The deck is the floor of a mobile robot's body. It ties four radial beams together and carries four posts and the electrics. Sizes in mm from the base's centre, y forward.

- Beams below, 80 wide and from radius 42 outward, at 45° to the axes: M8 screws at radii 150 and 200, 20 to each side of the beam's centre line.
- Posts above: M8 bolts at (±87, ±87).
- M4 screws from above. Battery tray: (±40, -167), (±40, -67). Computer: (±40, -35), (±40, 111). Other units: (±32, 182), (±32, 138), (±32, -205), (±46, 163), (±110, 163), (93, 0), (157, 0), (-56, 0), (-120, 0), (-145, ±32). Covers: (±152, ±48), (±88, ±205).
- The computer, centred at (0, 38), needs air from below.
- A wheel can push 200 N sideways on its beam at radius 530.
- The covers leave 344 x 470, corner radius 77.
- 40 a year.

One flat plate can do all of this, so I cut it by laser from 5052-H32 and only drill and tap afterwards. It measures 330 x 450 mm with 80 mm corners, which clears the covers all round.

The thickness comes from the many M4 screws. At 5 mm there are seven turns of thread, so 32 holes are tapped straight into the plate and nobody has to hold nuts underneath.

The sideways push turns each beam about its four M8 screws: 200 N x 355 mm = 71 N m. The screws lie 32 mm from their middle, so each holds 71/(4 x 0.032) = 555 N against the turning. With its 50 N share of the push itself, the most loaded one holds 595 N, which its clamping takes by friction. Their holes are 9 mm, and the outermost keep 4.9 mm of metal to the edge.

A 60 x 100 mm window under the computer lets the air through. The beams' inner ends cover about a quarter of it, so some 4300 mm² stay open. A second one, 50 x 130 mm, lies between the tray's screws.

CAD program (build123d, mm):

```python
"""Deck."""

from build123d import *

CORNERS = {"front left": (135, -80), "rear left": (225, -80), "front right": (45, 100), "rear right": (315, 100)}  # bearing of each beam; the second number is not used here
CLEAR = {2.5: 2.9, 3: 3.4, 4: 4.5, 5: 5.5, 6: 6.6, 8: 9}
CELL = 40  # T-slot profile 40 x 40 and 80 x 40, slot 8
BEAM_Z = 213
DECK_T = 5
DECK = (330, 450, 80)
DECK_Z = BEAM_Z + CELL + DECK_T
DECK_SCREWS = (150, 200)
POST = 87
BATTERY_Y = -112
TRAY_HOLES = [(x, y) for x in (-40, 40) for y in (-55, 45)]
COMPUTER_Y = 38
COMPUTER_HOLES = [(x, COMPUTER_Y + y) for x in (-40, 40) for y in (-73, 73)]
CONTACTOR_AT, FUSE_AT, CONVERTER_AT, SHUNT_AT, RELAY_AT, RADIO_AT = (0, 182), (0, -205), (78, 163), (125, 0), (-88, 0), (-78, 163)
BRAKE_RELAY_AT, RESISTOR_AT = (0, 138), (-145, 0, 90)  # a third number turns the unit
UNITS = {"Contactor": CONTACTOR_AT, "Main fuse": FUSE_AT, "Converter": CONVERTER_AT, "Shunt regulator": SHUNT_AT, "Safety relay": RELAY_AT, "Radio stop": RADIO_AT,
         "Brake relay": BRAKE_RELAY_AT, "Brake resistor": RESISTOR_AT}
EAR = 32  # each unit has two screws, this far from its middle
SKIRT_SCREWS = [(152, 48), (88, 205)]
DOWN = (Align.CENTER, Align.CENTER, Align.MAX)
CUT = Mode.SUBTRACT


def drill(places, d, depth):
    with Locations(*places):
        Cylinder(d / 2, depth, align=DOWN, mode=CUT)


def along_beams(radii, across):
    return [tuple((Rot(0, 0, bearing) * Pos(r, y)).position)[:2] for bearing, _ in CORNERS.values() for r in radii for y in across]


def four_ways(points):
    return [(sx * x, sy * y) for x, y in points for sx in (-1, 1) for sy in (-1, 1)]


def on_deck(x, y, turn=0):
    return Pos(x, y, DECK_Z) * Rot(0, 0, turn)


def ears(*units):
    return [tuple((on_deck(*unit) * Pos(side * EAR, 0)).position)[:2] for unit in units for side in (-1, 1)]


DECK_TAPPED = [(x, BATTERY_Y + y) for x, y in TRAY_HOLES] + COMPUTER_HOLES + ears(*UNITS.values()) + four_ways(SKIRT_SCREWS)

with BuildPart() as deck:
    with BuildSketch():
        RectangleRounded(*DECK)
        with Locations(*four_ways([(POST, POST)]), *along_beams(DECK_SCREWS, (-CELL / 2, CELL / 2))):
            Circle(CLEAR[8] / 2, mode=CUT)
        with Locations((0, COMPUTER_Y)):
            RectangleRounded(60, 100, 12, mode=CUT)  # air to the computer
        with Locations((0, BATTERY_Y)):
            RectangleRounded(50, 130, 12, mode=CUT)
    extrude(amount=DECK_T)
    drill([Pos(x, y, DECK_T) for x, y in DECK_TAPPED], 4, DECK_T)  # tapped through

result = deck.part
```
